Three coloured keys on a toy's round dial are lit from behind, and each must keep its light to itself. Your part sits between keys and circuit board. Datum: dial centre and the board's front face, in mm. A soft keypad 1 thick lies on the board and must be held down. Its domes, 10 across, stand at radius 16.5, at 30°, 150° and 270°, with an LED 34° on from each. Board and keypad have 2.2 and 2.1 holes at radius 16, at 90°, 210° and 330°.

The keys' flanges, solid from radius 8.3 to 11.3 and 23.2 to 26.4, must stop 7.7 above the board. A centre disc, with a rim of 6.4 to 7.9 radius, needs support at the same height. The bezel, to which the board is screwed, has three spokes between the keys, 1.2 thick, at 90°, 210° and 330°; their undersides are at that height too. A lead runs up the middle. Posts round the edge leave 24.9 of radius. Children press hard. 60,000 a year.

One moulding can do all three jobs: screen the light, stop the keys and hold the keypad. It is two rings joined by three spokes at 90°, 210° and 330°, midway between the domes and right under the bezel's spokes, which gives each key a closed room with its own LED. White ABS throws the light back towards the key.

The outer ring spans radius 23.1 to 24.8 and the inner 6.7 to 9.1, so both catch a key's flange and a hard push goes evenly into the board. The inner ring also carries the disc's rim, and its open middle passes the lead.

The top is at 7.7 mm, where the bezel's spokes hold it down, and the underside at 0.9 mm, so it squeezes the 1 mm keypad by 0.1. Three 2 mm pegs on the spokes go through keypad and board and locate all three pieces. Everything tapers from the top face, so it sinks into one mould half under a flat plate.

The model, in CadQuery:

```python
"""Light divider. Keeps each key's light to itself, stops the keys, and presses the keypad on its board.

z = 0 lies 13 above the board's front face, and z points towards the keys."""

import math
import cadquery as cq

DRAFT = 1
BOARD_T = 1.2
KEY_R = 24.7
RING_R = 9.5
DISC_R = 7.3
KEY_TURNS = (150, 30, 270)
BEZEL_DEPTH = 13
KEY_SEAT = -2.6
KEY_FLANGE = 1.2
KEY_TRAVEL = 1.5
KEYPAD_T = 1
DIAL_PEG_R = 16
KEY_STOP = KEY_SEAT - KEY_FLANGE - KEY_TRAVEL


def tan(degrees):
    return math.tan(math.radians(degrees))


def polar(radius, degrees):
    return radius * math.cos(math.radians(degrees)), radius * math.sin(math.radians(degrees))


def taper(x, y, z0, z1, d, draft):
    """A round pin, down from z0 to z1, that is d across at its start and grows by the draft."""
    length = z0 - z1
    return cq.Workplane(
        obj=cq.Solid.makeCone(
            d / 2, d / 2 + length * tan(draft), length, cq.Vector(x, y, z0), cq.Vector(0, 0, -1)
        )
    )


SPOKE_TURNS = [turn - 60 for turn in KEY_TURNS]
DIAL_PEGS = [polar(DIAL_PEG_R, turn) for turn in SPOKE_TURNS]

bottom = KEYPAD_T - BEZEL_DEPTH - 0.1

# The spokes are drawn from below, so that they narrow downwards; turns run the other way there
divider = (
    cq.Workplane(cq.Plane(origin=(0, 0, KEY_STOP), xDir=(1, 0, 0), normal=(0, 0, -1)))
    .polarArray((KEY_R + RING_R) / 2 - 1, -SPOKE_TURNS[0], 360, 3)
    .rect(KEY_R - RING_R, 1.8)
    .extrude(KEY_STOP - bottom, taper=DRAFT)
)

for outer, inner in ((KEY_R + 0.1, KEY_R - 1.6), (RING_R - 0.4, DISC_R - 0.6)):
    ring = taper(0, 0, KEY_STOP, bottom, 2 * outer, -DRAFT).cut(
        taper(0, 0, KEY_STOP, bottom, 2 * inner, DRAFT)
    )
    divider = divider.union(ring)

for x, y in DIAL_PEGS:
    divider = divider.union(taper(x, y, KEY_STOP, bottom, 3.4, -DRAFT))
    divider = divider.union(taper(x, y, bottom, -BEZEL_DEPTH - BOARD_T - 0.6, 2, -2))

result = divider
```
